Two servo motors behind a robot's forearm drive toothed belts, and each has to be drawn outward to tension its belt, then clamped; the part between motor and mounting plate does this, 3,000 a year. With the motor's axis as origin and x outward, the motor has a 95 mm pilot 3 mm long and a 10 mm flange for four M8 screws on a 130 mm circle, at 45° to the x axis. Four fixed M6 screws stand at (±40, ±66.5), and an M5 screw on the x axis pulls from outside. The motor travels 3 mm each way. The room is 8 mm deep, open outward to x = 70.8, closed by a step at x = −73, and 154 mm wide.

The travel and the fixed screws settle the form: a flat plate with four slots, each 6.6 mm wide and allowing 3 mm each way. At 134 mm long it keeps 3 mm from the inner step at one end of travel, and stays just inside the outer edge at the other.

It is laser cut from 7.94 mm mild steel plate. That thickness gives the M8 threads more than six turns, so the motor's screws need no nuts in a place that can't be reached. Aluminium of this thickness would hold them less well.

The bore is 95.2 mm, an easy fit on the pilot, because the belt and not the bore decides where the motor ends up. The M5 thread for the tension screw goes 14 mm into the outer edge and leaves about 1.5 mm of steel on each side. That is enough for a screw that only draws; the four M6 screws then hold the motor.

The model, in FreeCAD:

```python
"""Motor slide."""

import math
import FreeCAD as App
import Part
from FreeCAD import Vector

LEAD_IN = 0.5
PITCH = {5: 0.8}
TAP_DRILL = {5: 4.2}
CLEARANCE = {6: 6.6}
MOTOR_SLIDE, MOTOR_SLIDE_T, MOTOR_SLIDE_SCREWS = (134, 152, 8), 7.94, (80, 133)  # under each of the two belted motors
MOTOR_SHIFT = 3
WRIST_MOTOR_PILOT, WRIST_MOTOR_PCD, WRIST_MOTOR_M = 95, 130, 8
X = Vector(1, 0, 0)
Z = Vector(0, 0, 1)


def tan(degrees):
    return math.tan(math.radians(degrees))


def ring(pcd, count, start=0):
    angles = [math.radians(start + k * 360 / count) for k in range(count)]
    return [Vector(pcd / 2 * math.cos(a), pcd / 2 * math.sin(a), 0) for a in angles]


def grid(size):
    return [Vector(i * size[0] / 2, j * size[1] / 2, 0) for i in (-1, 1) for j in (-1, 1)]


def slot(p, shift, r, height):
    """A slot along x, its end centres shifted either way from p."""
    a, b = p - X * shift, p + X * shift
    side = Vector(0, r, 0)
    wire = Part.Wire([
        Part.LineSegment(a - side, b - side).toShape(),
        Part.Arc(b - side, b + X * r, b + side).toShape(),
        Part.LineSegment(b + side, a + side).toShape(),
        Part.Arc(a + side, a - X * r, a - side).toShape(),
    ])
    return Part.Face(wire).extrude(Z * height)


def tapped(point, way, m, thread):
    """A blind tapped hole that goes from point along way."""
    d, depth = TAP_DRILL[m], thread + math.ceil(2 * PITCH[m])
    return [
        Part.makeCylinder(m / 2, thread + LEAD_IN, point - way * LEAD_IN, way),
        Part.makeCylinder(d / 2, depth, point, way),
        Part.makeCone(d / 2, 0, d / 2 / tan(59), point + way * depth, way),
    ]


MOTOR_SLIDE_BORE = WRIST_MOTOR_PILOT + 0.2
TENSION_BOLT = Vector(MOTOR_SLIDE[0] / 2, 0, MOTOR_SLIDE_T / 2)


def make_motor_slide():
    # drawn outward with its motor, it tensions the belt
    width, length, radius = MOTOR_SLIDE
    slide = Part.makeBox(width, length, MOTOR_SLIDE_T, Vector(-width / 2, -length / 2, 0))
    corners = [e for e in slide.Edges if e.BoundBox.ZLength > MOTOR_SLIDE_T / 2]
    slide = slide.makeFillet(radius, corners)

    cuts = [Part.makeCylinder(MOTOR_SLIDE_BORE / 2, MOTOR_SLIDE_T)]
    cuts += [slot(p, MOTOR_SHIFT, CLEARANCE[6] / 2, MOTOR_SLIDE_T) for p in grid(MOTOR_SLIDE_SCREWS)]
    cuts += [
        Part.makeCylinder(WRIST_MOTOR_M / 2, MOTOR_SLIDE_T + 2 * LEAD_IN, p - Z * LEAD_IN)
        for p in ring(WRIST_MOTOR_PCD, 4, 45)
    ]
    cuts += tapped(TENSION_BOLT, X * -1, 5, 14)
    return slide.cut(cuts).removeSplitter()


result = make_motor_slide()
Part.show(result)
```
